- Upright of a swinging laptop console at the foot end of a patient table.
- Datum: its lower end, on the swing axis.
- Below: a turned steel foot that pivots in a socket. Its spigot is made to suit, and the weld is ground flush because the socket's rim lies directly beneath.
- Above: a steel tray arm, 40 mm high, with its underside at 713 mm. It is bored to suit and welded.
- Three leads, 10 mm across as a bundle, rise from the foot through the inside. They leave through a rubber grommet for a 20 mm hole, centred at 670 mm, on the side towards which the arm runs.
- The console swings through 180°, and the leads twist along the upright's length.
- Load: someone leans on the tray with 200 N, 436 mm from the axis.
- The top end is closed with a push-in plug.
- 150 a year, powder coated after welding.

Leads inside, a pivot below and a lean from any side all point to a round tube. I saw it from 45 x 2 mm S235 and drill one hole.

The lean gives 200 × 436 = 87 N m. In the plain tube that is 31 MPa. At the 20 mm cable hole, with the hole on the worst side, it is about 51 MPa, so mild steel is enough. Stiffness matters more to someone typing: the top moves about 2 mm under that load.

The length is 780 mm. The tube passes right through the tray arm and stands 27 mm above it, so the arm can be welded round the post above and below. The hole goes through one wall only, 43 mm below the arm. The 41 mm bore leaves the 10 mm bundle plenty of room to twist.

CAD program (build123d, mm):

```python
"""Post."""

import math
from build123d import *

SHEET = 2
RAIL_H = 100
RAIL_Z = 195
RAIL_TOP = RAIL_Z + RAIL_H / 2
POST_D = 45
POST_ENDS = (RAIL_TOP, 1025)
CONSOLE_TURN = -17
POST_EXIT_Z = 915
POST_EXIT_D = 20
Z = Vector(0, 0, 1)
UP = (Align.CENTER, Align.CENTER, Align.MIN)


def polar(r, degrees, about=(0, 0)):
    return about[0] + r * math.cos(math.radians(degrees)), about[1] + r * math.sin(math.radians(degrees))


def on(point, way=Z, x=None):
    return Plane(Vector(point), x_dir=x, z_dir=way).location


def round_bar(d, points, way, length, mode=Mode.ADD):
    with Locations(*[on(p, way) for p in points]):
        Cylinder(d / 2, length, align=UP, mode=mode)


def drill(d, points, way, depth):
    round_bar(d, points, way, depth, Mode.SUBTRACT)


with BuildPart() as post:
    Cylinder(POST_D / 2, POST_ENDS[1] - POST_ENDS[0], align=UP)
    drill(POST_D - 2 * SHEET, [(0, 0)], Z, POST_ENDS[1] - POST_ENDS[0])
    drill(POST_EXIT_D, [(0, 0, POST_EXIT_Z - POST_ENDS[0])], Vector(polar(1, CONSOLE_TURN - 90)), POST_D)

result = post.part
```
